Each of a helicopter's two rotor blades is twisted about its long axis by a link, and this part joins the link's ball to the blade's grip. With the crossing of mast and blade axis as datum, the ball is centred 30 mm behind the blade axis and level with the mast; it is held by an M3 screw along the blade and has a 5 mm deep foot on its outboard side. The grip offers a flat 20 mm behind the blade axis, at the bottom of a groove 10.05 mm wide and 1.5 deep, from 35.5 to 74 mm out, with M3 threads at 55 and 70; the hub fills 14 mm either side of the blade axis as far as 30 mm out. The link pushes and pulls with 100 N parallel to the mast, 20 times a second, and 40 arms are needed a year.

The ball sits abreast of the mast while the grip starts 35.5 mm out, so the arm has to reach back past the hub. It is a flat crank, milled from 12 mm 7075 plate. Both faces are milled too, down to 10 mm, as rolled plate varies too much in thickness for the grip's groove.

The foot is 5 mm deep and fills the groove with 0.05 mm of play. The groove's flanks carry the link's force, and the two M3 screws mainly hold the arm in. Even if the flanks gave no help, the weakest section, at the first screw hole, would see 100 N × 55 mm / 80 mm³ = 69 MPa, modest for 7075 under a reversing load.

Inboard of the grip the arm swings out to between 26 and 34 mm from the blade axis. That clears the hub by at least 6 mm and puts the ball's thread at 30 mm. Its end face lies 5 mm from the mast's plane, the depth of the ball's foot. Radii of 10 to 30 mm ease the bends in the crank.

The model, in CadQuery:

```python
"""Pitch arm. x runs toward the trailing edge, y out along the blade from the mast."""

from math import radians, tan
import cadquery as cq

PITCH = {3: 0.5, 4: 0.7, 5: 0.8, 6: 1.0}
CLEAR = {3: 3.4, 4: 4.5, 5: 5.5, 6: 6.6}
THREAD = {3: 7, 4: 9.5}  # depth of blind threads
BALL_STAND = 5
HUB_L = 30
RIB_END = 74
ARM_FLAT = 20
ARM_SCREWS = (55, 70)
ARM_T = 10
ARM_FOOT = 5
PITCH_BALL = 30  # behind the blade axis; the ball lies abreast of the mast, on the axis that the blades flap about, so that flapping leaves the pitch alone


def tapped(point, size):
    """A blind thread, with the tap drill two pitches deeper."""
    depth, r = THREAD[size], (size - PITCH[size]) / 2
    floor = depth + 2 * PITCH[size]
    return (
        cq.Workplane("XY", origin=point)
        .polyline([(0, 0), (size / 2, 0), (size / 2, depth), (r, depth), (r, floor), (0, floor + r / tan(radians(59)))])
        .close()
        .revolve(360, (0, 0, 0), (0, 1, 0))
    )


foot, inner, outer = ARM_FLAT + ARM_FOOT, PITCH_BALL - 4, PITCH_BALL + 4

# corners (x, y, radius)
corners = [
    (ARM_FLAT, RIB_END, 0),
    (ARM_FLAT, HUB_L, 10),
    (inner, 15, 10),
    (inner, BALL_STAND, 1),
    (outer, BALL_STAND, 1),
    (outer, 16, 10),
    (foot, 42, 30),
    (foot, RIB_END, 1),
]
part = cq.Workplane("XY").polyline([(x, y) for x, y, _ in corners]).close().extrude(ARM_T / 2, both=True)
for x, y, radius in corners:
    if radius:
        part = part.edges(cq.selectors.NearestToPointSelector((x, y, 0))).fillet(radius)

screws = (
    cq.Workplane("YZ", origin=(ARM_FLAT, 0, 0))
    .pushPoints([(u, 0) for u in ARM_SCREWS])
    .circle(CLEAR[3] / 2)
    .extrude(ARM_FOOT)
)

result = part.cut(screws).cut(tapped((PITCH_BALL, BALL_STAND, 0), 3))
```
